Fuses and small breakers in a DC power cabinet need a firm support across its width. The fuse links are pulled out forward by hand, with up to 250 N.

From the support's centre, x across and v up:

- It fixes to the front of two steel uprights by M6 threads at x = ±257, v = ±15. The uprights' inner edges are at x = ±245 and the cabinet walls at ±298.5.
- Ten fuse bases are each held by two M5 screws at v = ±12.5. Their centres are x = -212 and -162, then -12 to 233 in steps of 35.
- A short breaker rail needs M5 threads at x = -100 and -70, v = 0.
- Screws must go in from the front; nobody can hold nuts behind.
- Dry indoor air. Make 2,000 a year.

Pulling a link at midspan bends the rail with 250 x 514 / 4 = 32,100 N·mm. A flat strip 60 x 2.5 mm would reach 514 MPa and stay bent. Folding its edges back into a channel 18 mm deep brings this down to about 78 MPa, allowing for the screw holes.

The flanges stop at x = ±240, 5 mm short of the uprights. Only the flat web runs on, 50 mm high, to lie on them. A pull on the outermost fuse, at x = 233, loads that flat end to about 78 MPa as well.

The sheet is galvanised DX51D, which needs no coating. A turret punch forms 22 M5 collars, drawn 2 mm out of the back. With the sheet they give 4.5 mm of thread, so no nuts are needed. The four mounting slots are 10 x 7 mm and allow sideways adjustment on the uprights.

The model, in FreeCAD:

```python
"""Upper rail. Y is the brief's v, Z points forward, and the web's front face lies in z = 0."""

import FreeCAD as App
import Part
from FreeCAD import Vector

T_FRAME = 1.5
T_RAIL = 2.5
COLLAR = {T_FRAME: 1.4, T_RAIL: 2}  # height of the tapped collars
UPRIGHT_X = 257
UPRIGHT_PITCH = 30
RAIL_DEEP = 18
ENDS = [(-UPRIGHT_X, 0), (UPRIGHT_X, 0)]
CORNERS = [(x, s * UPRIGHT_PITCH / 2) for x, _ in ENDS for s in (-1, 1)]
ROW_TOP = 180
FUSE_PITCH = 35
BASE_SCREWS = (-12.5, 12.5)
TOP_FUSES = [(-12 + FUSE_PITCH * i, ROW_TOP) for i in range(8)]
BATTERY_FUSES = [(-212, ROW_TOP), (-162, ROW_TOP)]
DIN_RAILS = {"Priority DIN rail": (-140, -30), "Load DIN rail": (-240, 100), "Left DIN rail": (-285, 37), "Right DIN rail": (45, 285), "Neutral DIN rail": (-270, 270)}
DIN_SCREW_END = 40
DIN_SCREW_X = 230


def din_screws(name):
    x0, x1 = DIN_RAILS[name]
    return [(max(x0 + DIN_SCREW_END, -DIN_SCREW_X), 0), (min(x1 - DIN_SCREW_END, DIN_SCREW_X), 0)]


def rounded_box(length, width, height, radius):
    """Box standing on z = -RAIL_DEEP, with its two long top edges rounded."""
    box = Part.makeBox(length, width, height, Vector(-length / 2, -width / 2, -RAIL_DEEP))
    top = height - RAIL_DEEP
    edges = [
        e for e in box.Edges
        if all(abs(v.Z - top) < 0.001 for v in e.Vertexes)
        and abs(e.Vertexes[0].Y - e.Vertexes[1].Y) < 0.001
    ]
    return box.makeFillet(radius, edges)


mounts = CORNERS
taps = [(x, d) for x, _ in BATTERY_FUSES + TOP_FUSES for d in BASE_SCREWS] + din_screws("Priority DIN rail")
tap = 5
high = 60

# Folded channel, open to the back (-Z)
inside = rounded_box(480, high - 2 * T_RAIL, RAIL_DEEP - T_RAIL, T_RAIL)
channel = rounded_box(480, high, RAIL_DEEP, 2 * T_RAIL).cut(inside)

# Flat web, running on past the flanges as end tabs
web_high = high - 4 * T_RAIL
web = Part.makeBox(540, web_high, T_RAIL, Vector(-270, -web_high / 2, -T_RAIL))

# Tapped collars, drawn out of the far side of the web
collars = [
    Part.makeCylinder((tap + T_RAIL) / 2, T_RAIL + COLLAR[T_RAIL], Vector(x, y, 0), Vector(0, 0, -1))
    for x, y in taps
]

holes = [Part.makeCylinder(tap / 2, 2 * RAIL_DEEP, Vector(x, y, -RAIL_DEEP)) for x, y in taps]
slots = [Part.makeBox(10, 7, 2 * RAIL_DEEP, Vector(x - 5, y - 3.5, -RAIL_DEEP)) for x, y in mounts]

result = channel.fuse(web).removeSplitter()
result = result.multiFuse(collars).removeSplitter()
result = result.cut(Part.makeCompound(holes + slots))
Part.show(result)
```
